Between a pocket scale's load cell and its thin pan goes a part (200,000 a year) that takes the load from anywhere on the pan to one end of the cell. Origin: middle of the cell's top face; x along the cell, z up (mm).
- Cell: 47 x 12; two M3 threads at (−20, ±3), screws from above. Right of x −12.5 it must not be touched; its coating is 0.4 high.
- Pan: a 0.4 mm skin taped on at z 4.2, flat over 87.6 x 112.1 inside its bends, which should centre it. Screw heads must stay below it.
- Overload posts: tops at z 1.3, at (±40, ±40). These corners sink up to 1.2 in use and must not touch.
- Load: 4.9 N anywhere, 30 N in misuse.
- Its own weight counts against the cell's range, so keep it low.

Weight decides the material. A plate of 87.6 x 112.1 x 1.5 mm weighs about 40 g in aluminium and 116 g in steel, so I take 5052-H32 sheet, a grade that presses well. Cut to the flat of the pan, it is centred by the pan's bends.

The pan lies 4.2 mm above the cell. A seat of 8 x 13 mm, sunk 2.7 mm, bridges that with the 1.5 mm sheet, and touches the cell only at its free end. Elsewhere 2.7 mm of air stays above the cell, and 1.4 mm above the posts.

Two M3 screws sit in countersinks inside the hollow of the seat, with their heads well below the pan. The cones also set the carrier square on the cell. Their holes are drilled after the seat is pressed, so that pressing can't pull them out of place.

The part in CadQuery (millimetres):

```python
"""Carrier. Lying on its top face, with its seat upward."""

import cadquery as cq

M3_HOLE = 3.2
COUNTERSINK = 5
PAN_W = 90
PAN_L = 114.5
PAN_T = 0.4
PAN_BEND = 0.8
CARRIER_W, CARRIER_L = [size - 2 * (PAN_T + PAN_BEND) for size in (PAN_W, PAN_L)]  # the pan's bends centre it on the carrier
CARRIER_T = 1.5
SEAT_H = 2.7
CELL_HOLE_X = 20
CELL_HOLE_Y = 3
PLATE_R = 3
PAD_W = 8
PAD_L = 13
PAD_R = 1.5


def emboss(w, l, r, h, t, lower=0):
    """A raised form with 45 degree walls on a sheet of thickness t; lower = t gives its hollow."""
    plan = cq.Sketch().rect(w + 2 * h, l + 2 * h).vertices().fillet(r + h)
    return cq.Workplane("XY", origin=(0, 0, t - lower)).placeSketch(plan).extrude(h, taper=45)


pad = (PAD_W, PAD_L, PAD_R, SEAT_H)
pad_place = (-CELL_HOLE_X, 0, 0)

plate = (
    cq.Workplane("XY")
    .rect(CARRIER_W, CARRIER_L)
    .extrude(CARRIER_T)
    .edges("|Z")
    .fillet(PLATE_R)
    .union(emboss(*pad, CARRIER_T).translate(pad_place))
    .cut(emboss(*pad, CARRIER_T, CARRIER_T).translate(pad_place))
)

# The cell's screws are countersunk from inside the hollow
hollow_floor = cq.Plane(origin=(-CELL_HOLE_X, 0, SEAT_H), xDir=(1, 0, 0), normal=(0, 0, -1))
result = (
    plate.copyWorkplane(cq.Workplane(hollow_floor))
    .pushPoints([(0, -CELL_HOLE_Y), (0, CELL_HOLE_Y)])
    .cskHole(M3_HOLE, COUNTERSINK, 90)
)
```
